- Larger half of a servo drive's shell; fingers must not reach mains parts.
- Datum, in mm: x back from the front, y from the lower end, z from the far side. The drive is 168 x 190 x 50.
- Other half: meets this one at z 26 up to y 109 and at z 18 from y 113. Its spring barbs, 0.6 high, stand at x 52: at y 0, z 35 and at y 190, z 25.
- Metal chassis: from x 95 rearward, where its rims lie under this half's ends and reach z 26; its back plate starts at x 164 and ends at z 48, but for a mounting tab that starts at y 190.2 and rises to z 50. M3 thread at (162, 96).
- Front sockets: a row at y 29 to 115, z 35; one 7.4 x 13.5 at y 122, z 33.5; a terminal block at y 129 to 186, z 29 to 38. A charge lamp shows at y 161, z 44. A display flap fills the front below y 25; its cheek, flush with the side at z 50, reaches back to x 12.5 round a hinge at x 8, y 4.5.
- Contents reach z 47.9.
- Warm air must escape at the side and both ends.
- Goes on from the front, without spreading.
- 20,000 a year.

The cover slides on over boards and sockets, so it is an open tray: side wall, front and two ends, with no back. I mould it in PC-ABS V0 for its flame rating and toughness. The walls are 2 mm, with half a degree of draft inside and a 1 mm radius along the floor.

Slots 2.2 mm wide let air out and keep fingers out. Their webs are 4 mm, and alternate rows are staggered, so no line of weakness runs across the wall. Two end slots also take the other half's barbs, which saves separate catch windows. Slides in the mould form the front and both ends.

The front has one long window for the row of sockets, and its own windows for the serial socket and the terminals. Lead-ins of 1 mm at the seam's jog and at the rear corner steer the cover home. One countersunk M3 screw at the back then stops it sliding forward.

The part in build123d (millimetres):

```python
"""Vented cover."""

import functools
from build123d import *

DEPTH, HEIGHT, WIDTH, NOSE = 168, 190, 50, 10  # the front is NOSE narrower than the body
WALL, GAP = 2, 0.2
COVE, COVE_UPRIGHT = WALL / 2, 1.5  # the covers' inside corners: along the floor, and between the walls
SEAM, SEAM_JOG, JOG_Y = 26, 18, (109, 113)
VENT_W, VENT_X, VENT_PITCH, VENT_WEB = 2.2, (12, 152), 30, 4
SIDE_ROWS, END_ROWS, SHORT_ROW = (12.5, 17.5, 22.5, 27.5), (30, 35, 40, 45), 25
LEAD_IN = 1
SINK_X = 95
BACK_T = 4
SIDE_SCREW = (162, 96)
BOARD_T = 1.6
POWER_BOARD_Z = 27.7
POWER_TOP = POWER_BOARD_Z + BOARD_T
PORT_Z, PORT_W, PORT_Y = 35, 10.6, (29.2, 115.2)
CN2B_Y, CN2B_Z, CN2B = 122, 33.5, (7.4, 13.5)  # IEEE 1394 six-pin socket
POLE_Y = 132.5
POLE_PITCH = 5
POLE_COUNT = 11
HEADER_Z = (POWER_TOP, 37.8)
POLE_MID, POLE_L = POLE_Y + POLE_PITCH * (POLE_COUNT - 1) / 2, POLE_PITCH * POLE_COUNT + 1
LAMP_AT = (161, 44)  # the charge lamp, as (y, z)
FLAP_H = 25
CHEEK = 5.5
HINGE = (8, 4.5)
NUB_IN = 0.3
BEZEL_X = (4, 13.5)
BEZEL_Z = (12.1, 47.9)


def outline(points, plane=Plane.XY):
    """A face through (x, y) corners; a third number rounds that corner."""
    area = sum(a[0] * b[1] - b[0] * a[1] for a, b in zip(points, [*points[1:], points[0]]))
    face = Face(Wire.make_polygon([p[:2] for p in (points if area > 0 else points[::-1])]))
    for x, y, r in (p for p in points if len(p) > 2):
        face = face.fillet_2d(r, [face.vertices().sort_by_distance((x, y, 0))[0]])
    return plane * face


def block(x, y, z):
    """A box between the pairs x, y and z."""
    return Solid.make_box(x[1] - x[0], y[1] - y[0], z[1] - z[0], Plane((x[0], y[0], z[0])))


def oblong(x, y, z=0, r=0):
    """A rectangle between the pairs x and y, at the height z."""
    return outline([(a, b, r) if r else (a, b) for a, b in ((x[0], y[0]), (x[1], y[0]), (x[1], y[1]), (x[0], y[1]))], Plane.XY.offset(z))


FRONT = Plane((0, 0, 0), x_dir=(0, 1, 0), z_dir=(1, 0, 0))  # draws (y, z) on the front
END = Plane.XZ  # draws (x, z) on an end


def vent_row(stagger, end=VENT_X[1]):
    """From and to of the slots in one row; every other row is shifted by half a pitch."""
    webs = [x for k in range(6) if VENT_X[0] + 5 < (x := 22.5 + (k + stagger / 2) * VENT_PITCH) < end - VENT_WEB - 3]
    return list(zip([VENT_X[0], *[x + VENT_WEB for x in webs]], [*webs, end]))


def vents(rows, plane, depth):
    """Slots through a wall, for rows of (place across, stagger, where the row starts and ends)."""
    runs = [((max(a, first), b), (across - VENT_W / 2, across + VENT_W / 2)) for across, stagger, first, last in rows for a, b in vent_row(stagger, last) if b > first + 5]
    return [plane * Solid.extrude(oblong(x, y, -depth), (0, 0, 2 * depth)) for x, y in runs]


def seam_side():
    """All that lies on the far side of the seam between the covers."""
    with BuildPart() as side:
        extrude(outline([(-1, -5), (HEIGHT + 1, -5), (HEIGHT + 1, SEAM_JOG), (JOG_Y[1], SEAM_JOG), (JOG_Y[0], SEAM), (-1, SEAM)], FRONT.offset(-1)), DEPTH + 2, dir=(1, 0, 0))
    return side.part


CHEEK_ROOM = BEZEL_Z[0] + NUB_IN + GAP - NOSE


def flap_room():
    """Where the flap and its two cheeks lie and swing."""
    x, y = HINGE
    with BuildPart() as room:
        extrude(outline([(-1, -1), (BEZEL_X[0], -1), (BEZEL_X[0], FLAP_H + GAP), (-1, FLAP_H + GAP + 0.1)]), WIDTH + 1, dir=(0, 0, 1))
        for z in (NOSE - 1, WIDTH - CHEEK_ROOM):
            with BuildSketch(Plane.XY.offset(z)):
                add(outline([(0, -1), (x + y + 0.1, -1), (x + y + 0.1, y), (x, 2 * y + 0.2), (CHEEK + 0.1, 2 * y + 0.2), (CHEEK + 0.1, FLAP_H + GAP), (0, FLAP_H + GAP)]))
                with Locations(HINGE):
                    Circle(y + 0.4)
            extrude(amount=CHEEK_ROOM + 1)
    return room.part


@functools.cache
def front_windows():
    with BuildPart() as windows:
        with BuildSketch(FRONT):
            with Locations((sum(PORT_Y) / 2, PORT_Z)):
                RectangleRounded(PORT_Y[1] - PORT_Y[0], PORT_W, 4)
            with Locations((CN2B_Y, CN2B_Z - 0.5)):
                RectangleRounded(CN2B[0] + 2, CN2B[1] + 2, 0.5)
                RectangleRounded(5, CN2B[1] + 7, 0.5)  # for the plug's latches
            with Locations((POLE_MID, sum(HEADER_Z) / 2 - 0.5)):
                RectangleRounded(POLE_L + 1.5, 11.5, 0.5)
            with Locations(LAMP_AT):
                Circle(1)  # charge lamp
        extrude(amount=WALL + 0.5, both=True)
    return windows.part


@functools.cache
def end_vents(y):
    rows = [(z, k % 2, VENT_X[0] + (14 if y == 0 else 0), VENT_X[1]) for k, z in enumerate(END_ROWS[::-1])]
    return vents(rows + [(SHORT_ROW, 0, VENT_X[0], SINK_X - 12.5)] * (y > 0), END.offset(-y), WALL + 0.5)


def shell_room():
    """The inside of the vented cover."""
    inset = WALL - 0.1
    with BuildPart() as room:
        extrude(oblong((inset, DEPTH + 9), (inset, HEIGHT - inset), SEAM_JOG, COVE_UPRIGHT), WIDTH - WALL - SEAM_JOG, taper=0.55)
        fillet(room.faces().sort_by(Axis.Z)[-1].edges(), COVE)
    return room.part


rows = [(y, k % 2, *VENT_X) for k, y in enumerate(SIDE_ROWS[::-1])] + [(HEIGHT - y, k % 2, *VENT_X) for k, y in enumerate(SIDE_ROWS)]
cuts, windows = [shell_room(), seam_side(), flap_room()], [front_windows(), *end_vents(0), *end_vents(HEIGHT), *vents(rows, Plane.XY.offset(WIDTH), WALL)]
back = DEPTH - BACK_T - GAP
with BuildPart() as cover:
    add(block((0, DEPTH), (0, HEIGHT), (SEAM_JOG, WIDTH)))
    fillet(cover.edges().filter_by(Axis.Y).group_by(Axis.Z)[-1].sort_by(Axis.X)[0], 0.6)
    add(cuts, mode=Mode.SUBTRACT)
    extrude(outline([(SINK_X - 2 * GAP, 0), (SINK_X - GAP, SEAM), (back - 0.3, SEAM), (back, WIDTH - WALL), (DEPTH + 1, WIDTH - WALL), (DEPTH + 1, 0)], END), HEIGHT, dir=(0, 1, 0), mode=Mode.SUBTRACT)  # round the metal chassis
    with Locations((*SIDE_SCREW, WIDTH)):
        CounterSinkHole(1.7, 2.9, WALL, 90)
    add(windows, mode=Mode.SUBTRACT)
    extrude(outline([(DEPTH - LEAD_IN, HEIGHT), (DEPTH, HEIGHT - LEAD_IN), (DEPTH, HEIGHT)], Plane.XY.offset(WIDTH)), WALL, dir=(0, 0, -1), mode=Mode.SUBTRACT)  # lead-in past the mounting tab
    jog = outline([(WALL - LEAD_IN, JOG_Y[1]), (WALL + GAP, JOG_Y[1]), (WALL + GAP, JOG_Y[1] + LEAD_IN + GAP)], Plane.XY.offset(SEAM_JOG))
    add(Solid.extrude(jog, (0, JOG_Y[0] - JOG_Y[1], SEAM - SEAM_JOG)), mode=Mode.SUBTRACT)  # lead-in behind the seam's jog

result = cover.part
```
